- Left half of a car charging connector's handle; 30,000 a year.
- Datum: nose axis y = 0, front face z = 0, seam x = 0; mm.
- Nose: neck 47 across; flange 68 at z = 0 and collar 52 at z = 3.6 trap the front wall; key 4 x 51 between them.
- Rubber cuff on the neck, 52 across, to be squeezed to 51 at z = 18.8. Behind the neck the rubber tapers from 49 across at z = 26.5 to 20 at z = 51.5, and grips the lead up to z = 59.5.
- Lead: 15 across. Its gland sits at y = -25, z = 145, tilted 28° down: hexagon 21 across flats, 2.6 between its shoulders. A ferrule 18 across, crimped on the lead, ends 15 inside the gland's outer shoulder.
- Right half: 2.9 screws from its side at (y, z) = (27.8, 10.5), (-28.2, 10.5), (-7.9, 146), (-35.6, 131).
- A soft pad is moulded on outside, y -7 to 23, z 47 to 114.
- Loads: wheel 5000 N; lead pull 160 N; 150 N on the grip.

The wheel decides the inside. A 3 mm shell alone would fold, so nine bulkheads, about 2 thick at the wall, 1.5 at the seam and 7 to 15 mm apart, run to the seam and butt against the other half. Their openings let the rubber's taper and the lead pass; the first is 51 mm and squeezes the cuff.

I mould it in PC-ABS V0, parted at the seam. The front wall fits between the nose's flange and collar, with a slot for the key. The end wall has half a hexagon, so the gland can neither turn nor slide. An extra rib behind the ferrule stops the lead being pushed in.

Along the seam a lip 1.5 high laps into the other half, which locates the two and makes a longer path for water. Four bosses, 6.4 across, are cored for the screws.

The grip narrows to 37 mm for the hand. The pad lies in a recess 1 mm deep, and four countersunk holes let its melt lock behind the wall.

The part in CadQuery (millimetres):

```python
"""Left shell. The front face, z = 0 in the brief, is at z = 43 here."""

import math

import cadquery as cq

WALL, RIB, DRAFT = 3, 1.4, 0.6
PILOT_HOLE = 2.3
BOSS_D = 6.4
PILOT_DEPTH = 8.4
LEAD_D = 15
CUP_FLOOR = 3.5
FLANGE_D = 68
FLANGE_Z = 39.5
NECK_D = 47
TRAP_D = 52
END_WALL = 2.5
FRONT_WALL = 3.5
BOOT_WALL = 2.5
BOOT_LIP = 2
BOOT_Z = 55
TAIL, TAIL_D = cq.Location((0, -25, 188), (1, 0, 0), 28), 44
HANDLE_Z = CUP_FLOOR + FLANGE_Z
SECTIONS = [((FLANGE_D / 2, HANDLE_Z), (-FLANGE_D / 2, HANDLE_Z), FLANGE_D), ((33.5, 54), (-34, 54), 67), ((32.5, 67), (-33.5, 67), 65),
            ((32, 80), (-31.5, 80), 61), ((31.5, 93), (-27, 91), 55), ((30.5, 106), (-20, 101), 47), ((28.5, 121), (-17, 112), 41),
            ((25, 138), (-18, 124), 38), ((19, 155), (-20.5, 137), 37), ((11.5, 171), (-26, 151), 38), ((3, 185), (-34, 164), 40.5),
            (*((TAIL * cq.Location((0, side * TAIL_D / 2, 0))).toTuple()[0][1:] for side in (1, -1)), TAIL_D)]
ACROSS = cq.Location((0, 0, 0), (0, 1, 0), 90)
FRONT_SCREWS = [cq.Location((0, y, 53.5)) * ACROSS for y in (27.8, -28.2)]
TAIL_SCREWS = [TAIL * cq.Location((0, y, -7)) * ACROSS for y in (15.7, -15.7)]
PAD_OUTLINE = [(-4, 157.5), (-7.5, 153), (-7, 142), (-4.5, 118), (-3.5, 104), (1, 94), (8.5, 89.5), (16, 90), (21.5, 95), (23, 108.5), (20.5, 120), (16.5, 131.5), (11.5, 141.5), (5.5, 150.5)]
PAD_SUNK = 1
PAD_KEYS = [(9, 97.5), (8, 112), (6, 126), (2, 140)]
KEY_D = 3.2
NUB, NUB_D, NUB_W = (-34, 60), 7, 3
BULKHEADS = [(0, CUP_FLOOR + BOOT_Z + BOOT_LIP + 1.3, NECK_D + 1.6 * BOOT_WALL),
             (0, 75, 45), (0, 82, 37), (0, 90, 28), (0, 105, 18), (-1, 119, 19), (-3, 133, 19), (-6.5, 147, 19), (-11, 160, 19)]
GLAND_HEX = 21
GLAND_BORE = LEAD_D + 0.8
GLAND_IN = -15


def widening(length):
    """What draft adds to a diameter over this length."""
    return 2 * abs(length) * math.tan(math.radians(DRAFT))


def post(d, root, tip):
    """A drafted boss or cored hole along z, d across at its tip."""
    radii = [(d + widening(tip - root)) / 2, d / 2]
    low, high = radii if tip > root else radii[::-1]
    return cq.Solid.makeCone(low, high, abs(tip - root), cq.Vector(0, 0, min(root, tip)))


def rod(d, z0, z1):
    return cq.Workplane("XY", origin=(0, 0, z0)).circle(d / 2).extrude(z1 - z0).val()


def turned(*profile):
    """A round body from (diameter, z) corners."""
    return (
        cq.Workplane("XZ")
        .polyline([(d / 2, z) for d, z in profile])
        .close()
        .revolve(360, (0, 0, 0), (0, 1, 0))
        .val()
    )


def block(width, height, z0, z1):
    """A rib or pocket that narrows from z0 down to z1."""
    top = cq.Plane(origin=(0, 0, z0), xDir=(1, 0, 0), normal=(0, 0, -1))
    return cq.Workplane(top).rect(width, height).extrude(z0 - z1, taper=DRAFT).val()


def beyond(location):
    """All that lies on the +z side of a location."""
    return cq.Workplane("XY").box(1000, 1000, 1000, centered=(True, True, False)).val().moved(location)


def handle_body(inset):
    wires = []
    for top, bottom, width in SECTIONS:
        top, bottom = cq.Vector(0, *top), cq.Vector(0, *bottom)
        up = (top - bottom) * 0.5 - (top - bottom).normalized() * inset
        side = cq.Vector(inset - width / 2, 0, 0)
        middle = (top + bottom) * 0.5
        points = [middle + side * math.cos(k * math.pi / 8) + up * math.sin(k * math.pi / 8) for k in range(16)]
        edge = cq.Edge.makeSpline(points, periodic=True, parameters=list(range(17)))
        wires.append(cq.Wire.assembleEdges([edge]))
    return cq.Workplane(obj=cq.Solid.makeLoft(wires))


def handle_lip(outer, inner, height):
    """The lap along the handle's seam, between the screw bosses."""
    outside, inside = [handle_body(inset).intersect(beyond(ACROSS)).faces("<X").val() for inset in (outer, inner)]
    core = cq.Solid.extrudeLinear(inside.moved(cq.Location((-height, 0, 0))), cq.Vector(3 * height, 0, 0))
    return (
        cq.Workplane(obj=cq.Solid.extrudeLinear(outside, cq.Vector(height, 0, 0)))
        .intersect(beyond(cq.Location((0, 0, HANDLE_Z + 16 - height))))
        .cut(beyond(TAIL * cq.Location((0, 0, GLAND_IN - 5 + height))))
        .cut(core)
    )


def pad_prism():
    return (
        cq.Workplane("YZ", origin=(5, 0, 0))
        .spline(PAD_OUTLINE, periodic=True, makeWire=True)
        .extrude(FLANGE_D / 2)
    )


def pad_room():
    """All that lies over the floor of a pad's recess."""
    return pad_prism().cut(handle_body(PAD_SUNK)).faces("%BSPLINE").edges().fillet(PAD_SUNK / 2)


def key_places():
    """On the inside of the right shell's wall, z pointing out."""
    inside = handle_body(WALL).val()
    places = []
    for y, z in PAD_KEYS:
        line = cq.Edge.makeLine(cq.Vector(0, y, z), cq.Vector(FLANGE_D, y, z))
        x = max(vertex.X for vertex in line.intersect(inside).Vertices())
        places.append(cq.Location((x, y, z)) * ACROSS)
    return places


def pad_keys():
    """Holes through the wall, countersunk from inside, that the pad's melt fills."""
    key = turned((0, -1.5), (KEY_D + 2, -1.5), (KEY_D, 1.2), (KEY_D, WALL), (0, WALL))
    return [key.moved(place) for place in key_places()]


def trim_ends(body, front, tail):
    return (
        body
        .intersect(beyond(cq.Location((0, 0, HANDLE_Z + front), (0, 1, 0), -DRAFT)))
        .cut(beyond(TAIL * cq.Location((0, 0, -tail), (0, 1, 0), DRAFT)))
    )


def half_handle():
    room = trim_ends(handle_body(WALL), FRONT_WALL - 0.25, END_WALL - 0.25)
    for y, z, opening in BULKHEADS:
        place = cq.Location((0, y, z))
        room = room.cut(block(RIB + 0.8, 2 * FLANGE_D, FLANGE_D / 2, -1).moved(place * ACROSS))
        room = room.union(cq.Workplane(obj=rod(opening, -WALL, WALL).moved(place)))
    # the rib behind the ferrule
    room = room.cut(block(2.2, TAIL_D, TAIL_D / 2, -1).moved(TAIL * cq.Location((0, 0, GLAND_IN - 1.2)) * ACROSS))
    for place in FRONT_SCREWS + TAIL_SCREWS:
        room = room.cut(post(BOSS_D, FLANGE_D / 2, -1).moved(place))

    nub = post(NUB_D, 0, NUB_W / 2).moved(cq.Location((0, *NUB)) * ACROSS)
    trap = cq.Workplane("XY", origin=(0, 0, HANDLE_Z)).box(4.2, TRAP_D - 0.5, FRONT_WALL, centered=(True, True, False))
    corner = (GLAND_HEX / 2 + 0.1) / math.cos(math.radians(30))
    angles = [math.radians(30 + 60 * k) for k in range(6)]
    gland = (
        cq.Workplane("XY")
        .polyline([(corner * math.cos(a), corner * math.sin(a)) for a in angles])
        .close()
        .extrude(-WALL)
        .val()
        .moved(TAIL)
    )
    shell = (
        trim_ends(handle_body(0).intersect(beyond(ACROSS)), 0.02, 0.02)
        .union(cq.Workplane(obj=nub))
        .cut(room)
        .cut(pad_room())
        .cut(rod(NECK_D + 0.6, HANDLE_Z, HANDLE_Z + FRONT_WALL + 1))
        .cut(trap)
        .cut(gland)
        .cut(rod(GLAND_BORE + 0.4, GLAND_IN - 3, GLAND_IN).moved(TAIL))
    )
    for key in pad_keys():
        shell = shell.cut(key)
    return shell


shell = half_handle().mirror("YZ").union(handle_lip(WALL / 2 + 0.15, WALL - 0.1, 1.5))
for place in FRONT_SCREWS + TAIL_SCREWS:
    shell = shell.cut(post(PILOT_HOLE - 0.1, 0, -PILOT_DEPTH - 0.6).moved(place))

result = shell
```
